Two of a quadcopter's four rotors turn anticlockwise, seen from above. Each has two blades that pivot freely, so they fold for the bag and give way when they hit something.

- The blade turns on a screw with a 3 mm shoulder, 2.65 mm long, under a head 4.4 mm across and 1.3 high. It stands on a flat metal face.
- The pivot is 5.6 mm from the rotor's axis; the partner's pivot is 11.2 mm away.
- The nearest obstacle in the rotor's plane is 84 mm from its axis.
- Lift per blade: 0.3 N at 5,400 rpm in hover, 0.62 N at 7,700 rpm, where the motor can give 7.5 mN·m per blade.
- Light, stiff, and replaceable by the user.
- 240,000 a year.

A large, slow disc needs the least power, so the blade reaches 72.4 mm from its pivot, or 78 mm from the rotor's axis, 6 mm short of the obstacle.

It is moulded in nylon with 30% glass, which keeps a thin blade from twisting. Speed grows with radius, so the pitch falls from about 20 degrees near the root to 8 at the tip. The chord is widest, 19 mm, at 30 mm from the pivot. Thickness goes from 1.8 mm at the root to 0.85 at the tip, and the edges stay 0.7 mm thick so that the mould fills.

The boss is 8 mm across, which leaves 3.2 mm to its partner. Its 3.15 mm bore and 2.5 mm floor give the shoulder 0.15 mm of end play, and the screw's head is sunk inside. The blade weighs 1.6 g with its centre about 34 mm from the rotor's axis: at 806 rad/s it pulls 35 N, or 5 MPa on the bore.

The part in CadQuery (millimetres):

```python
"""Anticlockwise blade."""

from math import radians, sin
import cadquery as cq

HUB_D = 8
HUB_HIGH = 6.3
HUB_FLOOR = 2.5
PIVOT_BORE = 3.15
HEAD_D = 4.4
BLADE = [(2.4, 2, 4.6, -2.2, 3.2, 1.8), (6, 3.6, 5.4, -4.9, 2.5, 1.6), (12, 5.6, 6.5, -8, 1.5, 1.25), (20, 6.7, 7.2, -10.4, 1, 1.1),  # x, leading y and z, trailing y and z, thickness
         (30, 6.6, 7.1, -11.5, 1.2, 1), (42, 5.9, 6.7, -11.2, 2, 0.95), (54, 5.1, 6.4, -9.7, 3.3, 0.9), (64, 3.8, 6.2, -7.5, 4.4, 0.9), (72.4, 1.8, 6, -4.2, 5.2, 0.85)]
BLADE_SHARES = [k / 8 for k in range(9)]  # of the chord
BLADE_EDGE = 0.7  # blunt enough to fill
BLADE_CAMBER = 0.035


def turned(profile):
    """An (r, z) profile revolved about z."""
    return cq.Workplane("XZ").polyline(profile).close().revolve(360, (0, 0), (0, 1))


def blade_line(station, share, rise):
    """A point of a blade's section: share 0 is the leading edge, 1 the trailing; rise 0 is the camber line, 1 and -1 the two faces."""
    x, lead_y, lead_z, trail_y, trail_z, thick = station
    belly = sin(radians(180) * share ** 0.8) ** 0.7 if 0 < share < 1 else 0
    z = lead_z + (trail_z - lead_z) * share + 4 * BLADE_CAMBER * (lead_y - trail_y) * share * (1 - share)
    return cq.Vector(x, lead_y + (trail_y - lead_y) * share, z + rise * (BLADE_EDGE + (thick - BLADE_EDGE) * belly) / 2)


def blade_section(station):
    upper, lower = ([blade_line(station, share, rise) for share in BLADE_SHARES] for rise in (1, -1))
    return cq.Wire.assembleEdges([
        cq.Edge.makeSpline(upper, parameters=BLADE_SHARES),
        cq.Edge.makeLine(upper[-1], lower[-1]),
        cq.Edge.makeSpline(lower[::-1], parameters=BLADE_SHARES),
        cq.Edge.makeLine(lower[0], upper[0]),
    ])


def hub_bore():
    return turned([(0, 0), (PIVOT_BORE / 2, 0), (PIVOT_BORE / 2, HUB_FLOOR), (HEAD_D / 2 + 0.15, HUB_FLOOR), (HEAD_D / 2 + 0.18, HUB_HIGH - 1.6),
                   (HUB_D / 2 - 1, HUB_HIGH - 1.6), (HUB_D / 2 - 0.9, HUB_HIGH), (0, HUB_HIGH)])


def make_anticlockwise_blade():
    blade = cq.Workplane(obj=cq.Solid.makeLoft([blade_section(station) for station in BLADE]))
    hub = cq.Workplane("XY").circle(HUB_D / 2).extrude(HUB_HIGH)
    return blade.union(hub).cut(hub_bore())


result = make_anticlockwise_blade()
```
